We need the seal between a suction chamber's fixed pan and the floating frame round it, in a robot that cleans windows. Dimensions are from the common centre, heights from the glass.

The pan's wall stands 88.5 mm out at height 11 and leans in by 3° toward the glass; its corners have radius 10. It ends at height 5.5, with a 1 mm chamfer that leads the seal on. The frame's inner edge is 89.5 mm out and its top face is at 8.5. A groove in that face runs from 91.35 to 93.65 mm out, with its floor at 7.2 and a centre-line corner radius of 14. A lid will close it at height 8.75, leaving the inner side open.

The frame slides 2 mm toward the glass and 1 mm away, thousands of times, with little drag. The posts that guide it leave it 0.5 mm of play to every side. The chamber lies on the glass side, at 2.8 kPa below the air above. Expect water and dirt. Yearly need: 30,000.

The seal has to slide easily and still close a gap of 1.0 to 1.3 mm, which grows to 1.8 mm on one side when the frame takes up its play. I press it in silicone as one closed ring: a bead for the groove and a thin lip for the pan.

The bead is 1.7 mm wide and 1.8 mm high. The lid squeezes it by 0.25 mm, and it fills 1.7 x 1.8 / (2.3 x 1.55) = 86 % of its room. Silicone hardly compresses, so the remaining space lets it spread.

The lip is about 0.6 mm thick and reaches in to 87.2 mm, 1.2 mm past the pan's wall, so with the frame centred it bends and stays in touch through the travel. With the frame 0.5 mm off centre, 0.7 mm of that is left on one side, and 0.6 mm at the low end of the travel, where the wall has leaned away. A lip that ended at 87.6 mm would keep only 0.3 and 0.2 mm there; the tolerances of pan and frame can use that up, and the seal then leaks. The lip is greased. The air above presses it down onto the frame's inner edge, which backs it, so the thin section only has to bridge the gap.

The part in FreeCAD (millimetres):

```python
"""Chamber gasket. A bead in the pad frame's groove, and a greased lip that slides on the pan's wall; the frame's edge backs it against the vacuum."""

import FreeCAD as App
import Part
from FreeCAD import Vector

WALL = 2.5
CLOTH_T = 6
GROOVE_AT = 92.5
GROOVE_R = 14
GROOVE_DEEP = 1.3
BEAD_W, BEAD_H, LIP_AT, LIP_Z = 1.7, 0.5, 87.2, 0.75

# Drawn as moulded: once fitted, the lip lies folded into the gap between pan and frame
half, face, tip = BEAD_W / 2, CLOTH_T + WALL, LIP_AT - GROOVE_AT
points = [(half, -GROOVE_DEEP), (half, BEAD_H), (-half, BEAD_H + 0.1), (tip, LIP_Z + 0.6), (tip, LIP_Z), (-half, 0.05), (-half, -GROOVE_DEEP)]
profile = Part.Face(Part.makePolygon([Vector(GROOVE_AT + x, 0, face + z) for x, z in points + points[:1]]))

# One straight side and the corner after it, four times round
straight = GROOVE_AT - GROOVE_R
side = profile.translated(Vector(0, -straight, 0)).extrude(Vector(0, 2 * straight, 0))
corner = profile.translated(Vector(0, straight, 0)).revolve(Vector(straight, straight, 0), Vector(0, 0, 1), 90)
parts = [s.rotated(Vector(0, 0, 0), Vector(0, 0, 1), angle) for angle in (0, 90, 180, 270) for s in (side, corner)]
gasket = parts[0].multiFuse(parts[1:]).removeSplitter()

result = gasket
Part.show(result)
```
